This part holds the screw's bearing at the foot of an electric cylinder and joins the barrel to the belt case below. Datum is the screw's axis and the case's top face. The bearing, 52 mm outside and 28 high, sits 3 mm deep in the case and stands 25 mm out of it; a 25 mm screw goes on upward. The barrel is 80 mm square with an eight-sided bore, 66 across flats, and M8 threads at ±31 mm both ways; the case has clearance holes to match. The barrel may start up to 40 mm above the case, whose top face ends 47 mm from the axis on the motor's side. A polyurethane buffer ring, 41 × 60 mm, rests on top. Thrust reaches 15 kN both ways. Ten a year.

When the rod pushes, the bearing sits down on the case. When it pulls, the outer ring lifts against this part, so the bearing's seat needs a ledge. I bore 52 mm for 24.97 mm of depth and leave a 40 mm hole above it. A seat just as deep as the bearing stands out would leave the outer ring unclamped, and any play would knock whenever the thrust reverses. So each seat is finished 0.03 mm shallower than its bearing, measured in its case, stands out: 24.97 mm for a full 25. The four M8 screws then clamp the ring before this part meets the case. The ledge bears 15,000 N on 867 mm², or 17 MPa, and is 10 mm thick before the spigot adds 3. Even if the screws' whole pull, some 17 kN each at grade 8.8, went through the ring as well, 83 kN would make 96 MPa, and 6061-T6 yields at 240.

That makes the body 35 mm high. It is 90 mm square, 2 mm short of the edge on the motor's side, and leaves 9.5 mm outside the four 9 mm holes.

A round spigot of 65.6 mm, 3 mm high, centres the barrel on its flats with 0.2 mm of play a side; its face also carries the buffer. Since bearing and barrel locate on the same piece, the screw stays in line.

At ten a year, milling from 6061-T6 plate needs no tooling.

The model, in build123d:

```python
"""Foot cap."""

import math
from functools import cache
from build123d import *

CLEAR = {3: 3.4, 4: 4.5, 5: 5.5, 6: 6.6, 8: 9, 10: 11, 12: 13.5}  # clearance holes
BEARING_2052 = (20, 30, 52, 28)
BEARING_PILOT = 3
BEARING_NIP = 0.03  # the seat is this much shallower than its bearing, measured in its case, stands out
FOOT_CAP_W = 90
FOOT_CAP_H = 35
CAP_R = 6
SHAFT_HOLE = 40
BARREL_BORE = 66
TIE_SCREWS = [(a * 31, b * 31) for a in (-1, 1) for b in (-1, 1)]
SPIGOT_D, SPIGOT_H = BARREL_BORE - 0.4, 3  # centres the barrel on the cap
CUT = Mode.SUBTRACT


def sin(degrees):
    return math.sin(math.radians(degrees))


def tan(degrees):
    return math.tan(math.radians(degrees))


def outline(*points):
    """A face through (x, y); (x, y, r) is a rounded corner, and (x, y, "arc") lies on an arc between its neighbours."""
    spots, path = [Vector(*p[:2]) for p in points], []
    for k, p in enumerate(points):
        if len(p) < 3 or not p[2] or p[2] == "arc":
            path.append((spots[k], p[-1] == "arc"))
            continue
        back, on = (spots[k - 1] - spots[k]).normalized(), (spots[(k + 1) % len(spots)] - spots[k]).normalized()
        half = back.get_angle(on) / 2
        crown = spots[k] + (back + on).normalized() * (p[2] / sin(half) - p[2])
        path += [(spots[k] + back * (p[2] / tan(half)), False), (crown, True), (spots[k] + on * (p[2] / tan(half)), False)]
    edges = []
    for k, (spot, on_arc) in enumerate(path):
        after, next_on_arc = path[(k + 1) % len(path)]
        if on_arc:
            edges.append(Edge.make_three_point_arc(path[k - 1][0], spot, after))
        elif not next_on_arc and (after - spot).length > 1e-6:
            edges.append(Edge.make_line(spot, after))
    face = Face(Wire(edges))
    return face if face.normal_at().Z > 0 else -face


def rect(x0, x1, y0, y1, r=0):
    return outline((x0, y0, r), (x1, y0, r), (x1, y1, r), (x0, y1, r))


def oblong(w, h, r=0, x=0, y=0):
    return rect(x - w / 2, x + w / 2, y - h / 2, y + h / 2, r)


def disc(d, x=0, y=0):
    return Face(Wire.make_circle(d / 2, Plane((x, y, 0))))


def slab(faces, z0, z1, on=Plane.XY, mode=Mode.ADD):
    """Extrudes one face or several from z0 to z1 above a plane."""
    faces = faces if isinstance(faces, list) else [faces]
    extrude([on.offset(z0) * face for face in faces], z1 - z0, dir=on.z_dir, mode=mode)


def holes(points, d, z0, z1, on=Plane.XY):
    slab([disc(d, *p) for p in points], z0, z1, on, CUT)


def turned(profile, on=Plane.XY, mode=Mode.ADD):
    """Revolves a profile in (radius, height) about a plane's normal."""
    revolve(on * (Plane.XZ * outline(*profile)), Axis(on.origin, on.z_dir), mode=mode)


def spigot(on):
    r = SPIGOT_D / 2
    turned([(0, 0), (r, 0), (r, SPIGOT_H - 0.8), (r - 0.8, SPIGOT_H), (0, SPIGOT_H)], on)


@cache
def make_foot_cap():
    seat, width, top = BEARING_2052[2], BEARING_2052[3] - BEARING_PILOT - BEARING_NIP, FOOT_CAP_H + SPIGOT_H
    with BuildPart() as part:
        slab(oblong(FOOT_CAP_W, FOOT_CAP_W, CAP_R), 0, FOOT_CAP_H)
        spigot(Plane.XY.offset(FOOT_CAP_H))
        turned([(0, 0), (seat / 2 + 0.5, 0), (seat / 2, 0.5), (seat / 2, width), (SHAFT_HOLE / 2, width), (SHAFT_HOLE / 2, top), (0, top)], mode=CUT)
        holes(TIE_SCREWS, CLEAR[8], 0, FOOT_CAP_H)
    return part.part


result = make_foot_cap()
```
